On the top plate of a desktop robot stands a small geared motor whose shaft points down through the plate. The mount joins the two.

Datum: the plate's upper face and the motor's axis.
- Plate: 12 mm thick, with a 50 mm hole and four M5 threads on a 66 mm circle at 45°.
- Gearhead: 36 mm across, its face 6 mm above the datum, with a 22 mm pilot 2 mm long and four M3 threads 8 mm deep on a 28 mm circle at 45°.
- A universal joint of 14 mm diameter hangs from the motor's 8 mm shaft; its top is 8 mm below the datum.
- Motor and gearhead weigh 0.6 kg and stand 101 mm tall. Output torque is 1.7 N m at peak.
- The drive, with its joint, must lift out upward.
- Each robot has one: 12 a year.

The gearhead's screws enter from below and the plate's from above, so a disc between them lets the whole drive drop in and lift out through the 50 mm hole. It is round all over and is turned from 6061 bar.

What counts is that the motor stands on the hole's axis. A 49.97 mm spigot, 4 mm long, enters the plate, and a 22 mm bore takes the gearhead's pilot; both are turned in one chucking. The same bore lets the shaft through.

The disc is 78 mm across and 6 mm thick, which leaves 3.25 mm of metal outside the 5.5 mm holes on the 66 mm circle. At the small circle the material is 10 mm thick with the spigot, so an M3 × 16 screw has 6 mm left for the gearhead's thread. Its head hangs inside the plate's hole and touches nothing. Both hole circles are drilled on the mill afterwards.

CAD program (build123d, mm):

```python
"""J4 mount."""

import math
from build123d import *

CLEAR = {3: 3.4, 4: 4.5, 5: 5.5, 6: 6.6}
LEAD, EASE = 0.5, 0.3  # chamfers: on the spigot's end; on the upper face's two edges, rim and bore
PILOT_PLAY = 0.03
J4_MOUNT_D, J4_MOUNT_T, J4_SPIGOT, J4_SPIGOT_L, J4_MOUNT_PCD = 78, 6, 50, 4, 66
GEARHEAD_PILOT = 22
GEARHEAD_PCD = 28


def half_section(points):
    """Half of a turned piece, as (diameter, z)."""
    with BuildSketch(Plane.XZ) as half:
        Polygon(*[(d / 2, z) for d, z in points], align=None)
    return half.sketch


def ring(count, pcd, start=0):
    return [(pcd / 2 * math.cos(math.radians(start + 360 * k / count)), pcd / 2 * math.sin(math.radians(start + 360 * k / count))) for k in range(count)]


def j4_mount_profiles():
    spigot = J4_SPIGOT - PILOT_PLAY
    return ([(spigot - 2 * LEAD, -J4_SPIGOT_L), (spigot, LEAD - J4_SPIGOT_L), (spigot, 0), (J4_MOUNT_D, 0), (J4_MOUNT_D, J4_MOUNT_T)],
            [(GEARHEAD_PILOT, J4_MOUNT_T), (GEARHEAD_PILOT, -J4_SPIGOT_L)])


with BuildPart() as mount:
    revolve(half_section(sum(j4_mount_profiles(), [])), Axis.Z)
    chamfer(mount.faces().sort_by(Axis.Z)[-1].edges(), EASE)
    with Locations(*ring(4, J4_MOUNT_PCD, 45)):
        Hole(CLEAR[5] / 2)
    with Locations(*ring(4, GEARHEAD_PCD, 45)):
        Hole(CLEAR[3] / 2)

result = mount.part
```
